Two ball cages in our air slide can creep forward. Please design what keeps them, and the two steel tracks behind them, from coming out of the front of the housing.

Positions are x from the housing's left face, z from its base. Cages are centred at x 5.6 and 27.4, tracks fill x 2.7 to 5 and 28 to 30.3, all from z 17.8 to 22.2. The table slides out between them: x 6.2 to 26.8, underside at z 17.2, side lips above z 22.8. Below it the housing is an open channel from x 5 to 21. A hexagonal coupling, 8.1 mm over its corners, passes at x 31.7, z 9.7.

A yoke closes to 0.4 mm from the housing's front face. That face may be recessed 1 mm, and the yoke may have local reliefs 2.5 mm deep. Pushes are light but repeated. 3,000 a year.

One flat U-shaped plate does both sides: two arms cover the tracks and the outer part of each cage, and a bridge joins them under the table. Laser cutting suits a flat outline at this volume and needs no tool. Hard 301 strip, 1 mm thick, fits the recess and lies flush, so the yoke's 0.4 mm gap stays open.

The opening runs from x 5.7 to 27.3 and down to z 16.6. That leaves 0.5 mm beside the table and 0.6 mm below it, while the arms still overlap the cages.

The bridge is 5.1 mm deep. Its lower right corner is cut on a slant that passes 4.7 mm from the coupling's axis, 0.7 mm clear of the hexagon's corners. Two 2.4 mm holes take M2 screws at x 3.1 and 24, on solid metal either side of the channel; their heads go into reliefs in the yoke.

The model, in FreeCAD:

```python
"""Cage stopper, drawn lying flat.

x runs from the housing's left face, and y here is the height above its base, which the brief calls z.
The plate's front face lies at z = 0, and its thickness runs back into the housing's recess.
"""

import math

import FreeCAD as App
import Part
from FreeCAD import Vector

CLEAR = {2: 2.4, 2.5: 2.8, 3: 3.4, 4: 4.3}
STOPPER_T = 1
STOPPER_SCREWS = [(3.1, 14), (24, 14)]
STOPPER_OUTLINE = [(1, 11.5, 1.5), (26, 11.5, 1.5), (31, 15, 1.5), (31, 22.1, 1.5), (27.3, 22.1, 0.5),
                   (27.3, 16.6, 1), (5.7, 16.6, 1), (5.7, 22.1, 0.5), (1, 22.1, 1.5)]


def outline(corners):
    """A polygon with a radius at each corner."""
    points = [Vector(x, y, 0) for x, y, radius in corners]
    arcs = []
    for i, (x, y, radius) in enumerate(corners):
        corner = points[i]
        back = (points[i - 1] - corner).normalize()
        ahead = (points[(i + 1) % len(points)] - corner).normalize()
        half = back.getAngle(ahead) / 2
        setback = radius / math.tan(half)
        middle = corner + (back + ahead).normalize() * (radius / math.sin(half) - radius)
        arcs.append((corner + back * setback, middle, corner + ahead * setback))

    edges = []
    for i, (start, middle, end) in enumerate(arcs):
        edges.append(Part.LineSegment(arcs[i - 1][2], start).toShape())
        edges.append(Part.Arc(start, middle, end).toShape())
    return Part.Face(Part.Wire(edges))


stopper = outline(STOPPER_OUTLINE).extrude(Vector(0, 0, STOPPER_T))
for x, y in STOPPER_SCREWS:
    stopper = stopper.cut(Part.makeCylinder(CLEAR[2] / 2, STOPPER_T + 2, Vector(x, y, -1)))

result = stopper
Part.show(result)
```
